Where a robot's harness enters its shoulder and elbow, it passes through a hollow iron journal and moves against the rim whenever the joint turns. Both joints use the same guard, so 3,000 are needed a year.

From the journal's outer flange face, counted inward:

- The bore is 128 mm, with a 2 mm chamfer at its mouth, and ends at 53.
- Two M4 threads stand in the flange, on a 154 mm circle, opposite each other.
- On the flange, everything within 86 mm of the axis is free.
- The harness is about 16 mm thick and lies in a spiral just outside the flange, so the mouth must be smooth.
- The inner edge of the bore must be covered too.
- Keep at least 120 mm open, for the harness and its support post.
- The guard comes off whenever the motor is changed.

Harness braid rubs here at low load and speed, which PA6 withstands cheaply. At 3,000 a year a mould pays.

The guard is a thin sleeve with a flat collar, 2 mm thick throughout so that it cools evenly. The sleeve is 55 mm long and stands 2 mm out of the bore, which covers the inner edge. It tapers from 126.5 to 124.5 mm outside, so it leaves the mould without sticking. The narrowest opening is still 120.5 mm.

The collar is 170 mm across, inside the free circle, and carries two screw slots, 4.5 mm wide and 6.5 mm long, that point to the axis. Two screws suffice, as nothing pulls on the guard, and they make it quick to remove.

The mouth is rounded by 4 mm on the harness side. Under the collar a 2 mm fillet sits in the journal's chamfer.

The play allows for PA6, which grows by about 0.7% in ordinary room air and by 0.3% more when it is 40 °C warmer. The sleeve then gains 1.3 mm, so it has 1.5 mm of play in the bore; with only 0.3 mm it would jam in the journal. The screw holes move out by 0.8 mm each. Round ones would leave only 0.2 mm round their screws, while the slots leave 1.2 mm along the radius. The collar grows to 171.7 mm, still inside the free circle's 172.

The part in build123d (millimetres):

```python
"""Trunnion liner."""

import math
from typing import NamedTuple
from build123d import *

BEARINGS = {"6000": (10, 26, 8), "6001": (12, 28, 8), "6204": (20, 47, 14), "6205": (25, 52, 15), "6810": (50, 65, 7), "6828": (140, 175, 18),
            "6902": (15, 28, 7), "32907": (35, 55, 14), "NKIA5903": (17, 30, 18), "NKX12": (12, 21, 23)}
RIGHT = Plane((0, 0, 0), (0, 1, 0), (1, 0, 0))
LEFT = Plane((0, 0, 0), (0, -1, 0), (-1, 0, 0))
FRONT = Plane((0, 0, 0), (1, 0, 0), (0, -1, 0))
TOP = Plane((0, 0, 0), (1, 0, 0), (0, 0, 1))


def polar(radius, angle, at=(0, 0)):
    return at[0] + radius * math.cos(math.radians(angle)), at[1] + radius * math.sin(math.radians(angle))


def bolt_circle(pcd, count, first=0, at=(0, 0)):
    return [polar(pcd / 2, first + k * 360 / count, at) for k in range(count)]


def rod(d, h0, h1, side=TOP, at=(0, 0), d1=None):
    """A cylinder or cone from height h0 to h1 over that side."""
    foot = Plane(side.from_local_coords((*at, h0)), side.x_dir, side.z_dir)
    return Solid.make_cylinder(d / 2, h1 - h0, foot) if d1 is None else Solid.make_cone(d / 2, d1 / 2, h1 - h0, foot)


def outline(circles, inset=0, height=0, side=TOP):
    """A taut band round circles (u, v, radius) that are listed anticlockwise."""
    rings = [(u, v, r - inset) for u, v, r in circles]
    normals = [math.degrees(math.atan2(b[1] - a[1], b[0] - a[0]) - math.acos((a[2] - b[2]) / math.dist(a[:2], b[:2])))
               for a, b in zip(rings, rings[1:] + rings[:1])]
    point = lambda ring, angle: side.from_local_coords((*polar(ring[2], angle, ring), height))
    edges = []
    for k, ring in enumerate(rings):
        start, end = normals[k - 1], normals[k]
        edges.append(Edge.make_three_point_arc(point(ring, start), point(ring, start + (end - start) % 360 / 2), point(ring, end)))
        edges.append(Edge.make_line(point(ring, end), point(rings[(k + 1) % len(rings)], end)))
    return Wire(edges)


def tapered(circles, stations, side=TOP):
    """The outline carried through (height, inset) stations."""
    return Solid.make_loft([outline(circles, inset, height, side) for height, inset in stations], ruled=True)


def rounded(points, side, height):
    """A face through (u, v, corner radius) points."""
    sheet = Face(Wire.make_polygon([side.from_local_coords((u, v, height)) for u, v, _ in points]))
    for u, v, radius in points:
        if radius:
            sheet = sheet.fillet_2d(radius, [sheet.vertices().sort_by_distance(side.from_local_coords((u, v, height)))[0]])
    return sheet


def level(shape, side, height):
    """The edges that lie wholly at that height."""
    return [e for e in shape.edges() if all(abs((e @ t).dot(side.z_dir) - height) < 0.01 for t in (0, 0.37, 1))]


def radial(axis, angle, at=(0, 0)):
    """The side that looks away from the axis of another, at that angle; v runs along that axis."""
    return Plane(axis.from_local_coords(at), axis.from_local_coords(polar(1, angle + 90)), axis.from_local_coords(polar(1, angle)))


class Reducer(NamedTuple):
    outside: float
    spigot: float
    carrier: float
    flange_top: float
    flange_bottom: float
    length: float
    case_pcd: float
    case_screws: int
    case_screw: int
    output_pcd: float
    output_screws: int
    output_screw: int
    hollow: float
    ratio: float
    case_end: float
    first_screw: float  # degrees

    @property
    def case_points(self):
        return bolt_circle(self.case_pcd, self.case_screws, self.first_screw)


J3_REDUCER = Reducer(189, 160, 134, -26, -46, 74, 175, 12, 8, 92, 9, 10, 42, 101, -70, 0)


class Mount(NamedTuple):
    """How a hub or trunnion sits in its cheek."""
    floor: float  # of the recess for its flange
    pilot: float
    flange: float
    flange_t: float
    pcd: float
    screws: int
    screw: int
    screw_length: int

    @property
    def top(self):
        return self.floor + self.flange_t

    @property
    def points(self):
        return bolt_circle(self.pcd, self.screws, 180 / self.screws)


class Pivot(NamedTuple):
    """A driven hub on the right and a hollow trunnion on the left, both put in through the cheeks of a fork.
    The hub's flange carries the torque by friction, the trunnion's only its bearing."""
    reducer: Reducer
    barrel: float  # half the length of the link between the cheeks
    hub: Mount
    trunnion: Mount
    adapter: float  # its length, and that of its bolted rim
    rim: float
    outlet: tuple  # for the grease, behind the reducer: height over the motor's face, angle, and the barrel's radius there

    @property
    def output(self):
        return self.barrel - 2

    @property
    def motor(self):
        """The mounting face of the motor."""
        return self.output + self.reducer.flange_bottom - self.adapter

    @property
    def shoulder(self):
        """Where the adapter's rim is bolted to the barrel."""
        return self.motor + self.adapter - self.rim

    @property
    def outlet_side(self):
        return radial(RIGHT, self.outlet[1])

    @property
    def mounts(self):
        return (RIGHT, self.hub), (LEFT, self.trunnion)


J3 = Pivot(J3_REDUCER, 143, Mount(160, 128, 176, 10, 154, 12, 8, 25), Mount(160, 178, 204, 10, 192, 8, 6, 25), 44, 44, (17, -45, 110))
SUPPORT = "6828"
PIVOT_SEAL = 8
TRUNNION_BORE, LINER_WALL, LINER_FLANGE, LINER_SCREWS = 128, 2, 170, bolt_circle(154, 2, -20)
LINER_PLAY = 1.5  # under the bore's diameter; damp and warmth make PA6 grow by 1%, which takes 1.3 of it
TRUNNION_END = 2 - PIVOT_SEAL - BEARINGS[SUPPORT][2]
LINER_LENGTH, LINER_DRAFT = J3.trunnion.top - J3.output - TRUNNION_END + 2, 1


def liner_outside():
    """z = 0 lies on the outer face of the journal's flange; the sleeve runs inward, toward -z."""
    d = TRUNNION_BORE - LINER_PLAY
    body = rod(d - 2 * LINER_DRAFT, -LINER_LENGTH, 0, d1=d) + rod(LINER_FLANGE - 0.2, 0, LINER_WALL, d1=LINER_FLANGE)
    return body.fillet(2, [min(level(body, TOP, 0), key=lambda e: e.radius)])


def liner_room():
    """The bore with its rounded mouth, and the slots for the screws."""
    r = (TRUNNION_BORE - LINER_PLAY) / 2 - LINER_WALL
    mouth = rounded([(0, -LINER_LENGTH - 1, 0), (r - LINER_DRAFT, -LINER_LENGTH - 1, 0), (r, LINER_WALL, 4), (r + 6, LINER_WALL, 0), (r + 6, LINER_WALL + 1, 0), (0, LINER_WALL + 1, 0)], FRONT, 0)
    slots = [[(u * s, v * s, 2.3) for s in (0.987, 1.013)] for u, v in LINER_SCREWS]  # their end circles lie 1 inside and 1 outside the screw's place
    return [Solid.revolve(mouth, 360, Axis.Z), *[tapered(slot, [(-1, 0.1), (LINER_WALL + 1, 0)]) for slot in slots]]


with BuildPart() as part:
    add(liner_outside())
    add(liner_room(), mode=Mode.SUBTRACT)

result = part.part
```
